- The hard stop of a robot's elbow, in both directions. It rides on the forearm's disc and runs into two rubber-like buffers on the link arm.
- Seat: a flat aluminium ring face, radius 97 to 121 mm from the elbow axis, deep enough for threads and pins of 20 mm. Inside it a reducer flange of radius 95 mm stands 4 mm proud.
- Buffers: 30 mm across, their axes 24 mm above the seat and about 114 mm from the elbow axis.
- At the two ends of travel their flat faces are 53.5 mm apart at radius 113 mm, mirrored about the part's radial centreline, and open outward at 19.5° to it. They should land square.
- The link arm passes 41 mm above the seat.
- Worst drive torque: 1,020 Nm.
- Spatter and dust; 400 a year.

A buffer that lands askew wears on one edge, so the ends of this block follow the buffer faces: both are cut at 19.5°, 53.5 mm apart at the middle. That makes it a simple trapezoid, which a mitre saw cuts from 30 × 35 mm flat bar in S355. Only the holes need the mill.

The 30 mm width covers the buffer's diameter. The 35 mm height overlaps 26 mm of it and still passes 6 mm under the link arm.

The force is 1,020 / 0.114 = 8.9 kN. A 10 mm dowel takes it in shear at 8,900 / 78.5 = 113 MPa, so the block doesn't rely on friction to keep it from sliding. Two M8 screws, 15 mm either side of the dowel, hold it down with their heads sunk. Only their friction keeps it from turning about the dowel: the force passes 114 − 109 × cos 19.5° = 11.3 mm from it, which makes 8,900 × 0.0113 = 101 Nm. At a friction of 0.15, class 8.8 screws with 17 kN each hold 2 × 17,000 × 0.15 × 0.015 = 77 Nm, which is too little. Class 12.9 screws with 28 kN each hold 126 Nm, so they must be class 12.9, tightened to 45 Nm on a seat wiped free of oil. Should they slip, their 0.5 mm of play lets the block turn about 2° before the screws themselves stop it. All three holes lie 4 mm inward of the block's middle, at radius 109 to 110 mm, to keep them well inside the disc's rim. The block is tumbled and blackened.

CAD program (build123d, mm):

```python
"""Stop block. It stands on its seat at z = 0; the origin is 113 mm from the elbow axis, and x points away from that axis."""

import math
from collections import namedtuple
from build123d import *

LEAD_IN = 0.5
RING_LEAD = 1.2
RING_SLOPE = 30
PITCH = {3: 0.5, 4: 0.7, 5: 0.8, 6: 1, 8: 1.25, 10: 1.5, 12: 1.75, 16: 2, 20: 2.5}
CLEAR = {3: 3.4, 4: 4.5, 5: 5.5, 6: 6.6, 8: 9, 10: 11, 12: 13.5, 20: 22}
SUNK = {3: 6.5, 4: 8, 5: 10, 6: 11, 8: 15, 10: 18, 12: 20}
Seat = namedtuple("Seat", "name at d floor top inner", defaults=[0])  # round face or pocket; inner: what it leaves alone
Fit = namedtuple("Fit", "name at d floor top inner sealed", defaults=[0, False])  # fine bore with a lead-in; inner: the hole before it; sealed: an O-ring enters it
Flat = namedtuple("Flat", "name at size floor top")
Slot = namedtuple("Slot", "name at d floor top")  # at: the centres of its two ends
Notch = namedtuple("Notch", "name at top")  # the V that a gauge pin drops into; at: its two ends
Drilled = namedtuple("Drilled", "name at d top depth")
Reamed = namedtuple("Reamed", "name at d top depth")
Setup = namedtuple("Setup", "name plane features")
MIDDLE = [(0, 0)]
FLAT_R, NOTCH_DEEP = 10, 0.8


def polar(r, angle, about=(0, 0)):
    return (about[0] + r * math.cos(math.radians(angle)), about[1] + r * math.sin(math.radians(angle)))


def grid(xs, ys):
    return [(x, y) for x in xs for y in ys]


def facing(z_dir, origin=(0, 0, 0), x_dir=None):
    return Plane(origin, x_dir or ((0, 1, 0) if abs(z_dir[0]) == 1 else (1, 0, 0)), z_dir)


UP = facing((0, 0, 1))


def tap_drill(d):
    return round(d - PITCH[d] + 0.01, 1)


def drill_depth(hole):
    return hole.depth + 2 * PITCH[hole.d]


def mouth(fit):
    """Width and angle of a fine bore's lead-in."""
    return (RING_LEAD, RING_SLOPE) if fit.sealed else (LEAD_IN, 45)


CARRIER_PIN = (10, 30)
Stop = namedtuple("Stop", "r d length lean face stud depth")
A3_STOP = Stop(114, 30, 25, 15.5, 54, 8, 10)
A3_RANGE = (-130, 154)
OVERRUN = 3
STOP_BLOCK, STOP_BLOCK_R, STOP_PIN, STOP_SCREWS, STOP_SEAT = (30, 35), 113, [(-4, 0)], grid([-4], (-15, 15)), 26.5
STOP_MITRE = 180 - (A3_RANGE[1] - A3_RANGE[0]) / 2 - OVERRUN - A3_STOP.lean
STOP_HALF = (STOP_BLOCK_R * math.sin(math.radians(STOP_MITRE)) - A3_STOP.length / 2) / math.cos(math.radians(STOP_MITRE))
STOP_SIDES = [Setup("top", UP, [Seat("counterbores", STOP_SCREWS, SUNK[8], STOP_SEAT, STOP_BLOCK[1]), Drilled("screws", STOP_SCREWS, CLEAR[8], STOP_SEAT, STOP_SEAT + 0.5),
                                Reamed("dowel", STOP_PIN, CARRIER_PIN[0], STOP_BLOCK[1], STOP_BLOCK[1] + 1)])]


def outline(points, plane=Plane.XY, r=0):
    """A closed sketch through points (x, y) or (x, y, corner radius)."""
    with BuildSketch() as sketch:
        corners = [p[:2] for p in points]
        area = sum(a[0] * b[1] - a[1] * b[0] for a, b in zip(corners, corners[1:] + corners[:1]))
        Polygon(*(corners if area > 0 else corners[::-1]), align=None)
        for p in points:
            if radius := (p[2] if len(p) > 2 else r):
                fillet(sketch.vertices().sort_by_distance((*p[:2], 0))[0], radius)
    return plane * sketch.sketch


def pear(r0, r1, length, plane=Plane.XY):
    """Two circles, at 0 and at length along x, joined by their tangents."""
    angle = math.degrees(math.acos((r0 - r1) / length))
    with BuildSketch() as sketch:
        with BuildLine():
            ThreePointArc(polar(r0, angle), (-r0, 0), polar(r0, -angle))
            Line(polar(r0, -angle), polar(r1, -angle, (length, 0)))
            ThreePointArc(polar(r1, -angle, (length, 0)), (length + r1, 0), polar(r1, angle, (length, 0)))
            Line(polar(r1, angle, (length, 0)), polar(r0, angle))
        make_face()
    return plane * sketch.sketch


def oblong(size, at=(0, 0), r=0, plane=Plane.XY):
    return outline([(at[0] + i * size[0] / 2, at[1] + j * size[1] / 2) for i, j in ((-1, -1), (1, -1), (1, 1), (-1, 1))], plane, r)


def turned(profile, plane=Plane.XY, mode=Mode.ADD):
    """Revolves (radius, height) points about the plane's z."""
    revolve(outline(profile, Plane(plane.origin, plane.x_dir, -plane.y_dir)), Axis(plane.origin, plane.z_dir), mode=mode)


def rounds(d, z0, z1, at=MIDDLE, plane=Plane.XY, mode=Mode.ADD, inner=0, taper=0):
    with BuildSketch() as sketch:
        with Locations(*at):
            Circle(d / 2)
            if inner:
                Circle(inner / 2, mode=Mode.SUBTRACT)
    extrude(plane.offset(z0) * sketch.sketch, z1 - z0, taper=taper, mode=mode)


def block(size, z0, z1, at=(0, 0), r=0, plane=Plane.XY, mode=Mode.ADD, taper=0):
    extrude(oblong(size, at, r, plane.offset(z0)), z1 - z0, taper=taper, mode=mode)


def notch_section(top=0):
    return [(0, top - NOTCH_DEEP), (NOTCH_DEEP + 0.2, top + 0.2), (-NOTCH_DEEP - 0.2, top + 0.2)]


def cutter(f):
    """The room that one machined feature takes."""
    with BuildPart() as room:
        if isinstance(f, (Slot, Notch)):
            run, length = Plane((*f.at[0], f.top), Vector(f.at[1]) - Vector(f.at[0])), math.dist(*f.at)
            if isinstance(f, Slot):
                extrude(pear(f.d / 2, f.d / 2, length, run.offset(0.5)), f.floor - f.top - 0.5)
            else:
                extrude(outline(notch_section(), Plane(run.origin, run.y_dir, run.x_dir)), length)
        elif isinstance(f, Flat):
            block(f.size, f.floor, f.top + 0.5, r=FLAT_R)
        elif isinstance(f, Seat):
            rounds(f.d, f.floor, f.top + 0.5, inner=f.inner)
        elif isinstance(f, Fit):
            wide, slope = mouth(f)[0], math.tan(math.radians(mouth(f)[1]))
            turned([(0, f.floor), (f.d / 2, f.floor), (f.d / 2, f.top - wide / slope), (f.d / 2 + wide + 0.1 * slope, f.top + 0.1), (0, f.top + 0.1)])
        else:
            r, end = f.d / 2, f.top - f.depth
            core, deep = {Drilled: (r, end), Reamed: (r - 0.1, end - 2)}.get(type(f)) or (tap_drill(f.d) / 2, f.top - drill_depth(f))
            steps = [] if core == r else [(core, end), (core, deep)]
            turned([(0, f.top + 0.3), (r, f.top + 0.3), (r, end), *steps, (0, deep - core * math.tan(math.radians(31)))])
    return room.part


def machine(setups):
    """Cuts the faces, seats and holes of each side."""
    for side in setups:
        add([side.plane * Pos(*at) * room for f in side.features for room in [cutter(f)] for at in (MIDDLE if isinstance(f, (Slot, Notch)) else f.at)], mode=Mode.SUBTRACT)


def corners(x0, y0, x1, y1):
    return [(x0, y0), (x1, y0), (x1, y1), (x0, y1)]


slope = math.tan(math.radians(STOP_MITRE))
with BuildPart() as stop_block:
    extrude(outline([(i * STOP_BLOCK[0] / 2, j * (STOP_HALF + i * slope * STOP_BLOCK[0] / 2)) for i, j in corners(-1, -1, 1, 1)]), STOP_BLOCK[1])
    machine(STOP_SIDES)

result = stop_block.part
```
